Yearly need: 400. The part carries the motor of a small syringe pump, closes the rear of the pump's frame and hangs that end under an instrument's deck.

Datum: the motor's axis, and the plane where the pump's two guide rods end.
- Motor: 35.2 mm square, behind the plane. Its pilot is 22 mm in diameter and 2 mm high; four M3 screws on a 26 mm square.
- Guide rods: 8 mm, at 22 mm left and right and 3 mm above the axis, each with an M4 thread. Screw heads are 7 mm wide.
- The pump's return stop lands on the pilot's face, which must lie in the datum plane.
- Deck: underside 24.5 mm above the axis, with two M3 studs at 26 mm left and right, 13 mm behind the plane.
- Floor: 19.5 mm below the axis.
- The motor thrusts up to 140 N along its axis, away from the rods.

A plate across the rods and a foot under the deck make one L, so this is a laser-cut blank with a single bend. Aluminium 5052 takes an inside radius of one thickness.

The plate is 2 mm thick, equal to the pilot's height, so the pilot's face lies flush and takes the stop. At stall each rod carries 70 N, 9 mm outside the motor's screws: 630 N mm. If only a 20 mm strip of plate works, that is 630/13.3 = 47 MPa, which the alloy bears.

The pilot hole is 22.3 mm and centres the motor. The rods' screw heads pass the motor's sides by 0.9 mm.

The foot is 20 mm long and runs back over the motor, 4.9 mm above it. Its 3.6 mm holes let the frame settle on the studs without strain. A width of 66 mm puts these holes outside the motor, where a nut driver reaches. The plate ends 1.5 mm above the floor.

The model, in CadQuery:

```python
"""Pump bracket. The origin lies in the plane where the rods end, 5 mm below the motor's axis; y runs back toward the motor, z up."""

import cadquery as cq

SHEET, BRACKET = 1.5, 2
M3_CLEAR = 3.4
M4_CLEAR = 4.5
BASE_H = 45.5
FOOT_H = 8
DECK = FOOT_H + SHEET + BASE_H
CEILING = DECK - SHEET
NEMA14 = (35.2, 47, 26)
PILOT = 22
PUMP_Z = 24
LEAD_Z = 5
SLIDE_Z0 = -12
TIE_X = 22
TIE_Z = 8
BRACKET_W, BRACKET_FOOT, BRACKET_STUDS = 66, 20, [(-26, 13), (26, 13)]
SIDES = (-1, 1)

top = CEILING - PUMP_Z
bracket = (
    cq.Workplane("YZ")
    .polyline([
        (BRACKET_FOOT, top),
        (0, top),
        (0, SLIDE_Z0 - 1),
        (BRACKET, SLIDE_Z0 - 1),
        (BRACKET, top - BRACKET),
        (BRACKET_FOOT, top - BRACKET),
    ])
    .close()
    .extrude(BRACKET_W / 2, both=True)
)
bracket = (
    bracket.edges("|X")
    .edges(cq.selectors.NearestToPointSelector((0, BRACKET, top - BRACKET)))
    .fillet(BRACKET)
)
bracket = (
    bracket.edges("|X")
    .edges(cq.selectors.NearestToPointSelector((0, 0, top)))
    .fillet(2 * BRACKET)
)
bracket = (
    bracket.copyWorkplane(cq.Workplane("XZ", origin=(0, 0, LEAD_Z)))
    .pushPoints([(0, 0)])
    .hole(PILOT + 0.3, BRACKET)
    .rarray(NEMA14[2], NEMA14[2], 2, 2)
    .hole(M3_CLEAR, BRACKET)
)
bracket = (
    bracket.copyWorkplane(cq.Workplane("XZ"))
    .pushPoints([(side * TIE_X, TIE_Z) for side in SIDES])
    .hole(M4_CLEAR, BRACKET)
)
bracket = (
    bracket.copyWorkplane(cq.Workplane("XY", origin=(0, 0, top)))
    .pushPoints(BRACKET_STUDS)
    .hole(3.6, BRACKET)
)

result = bracket
```
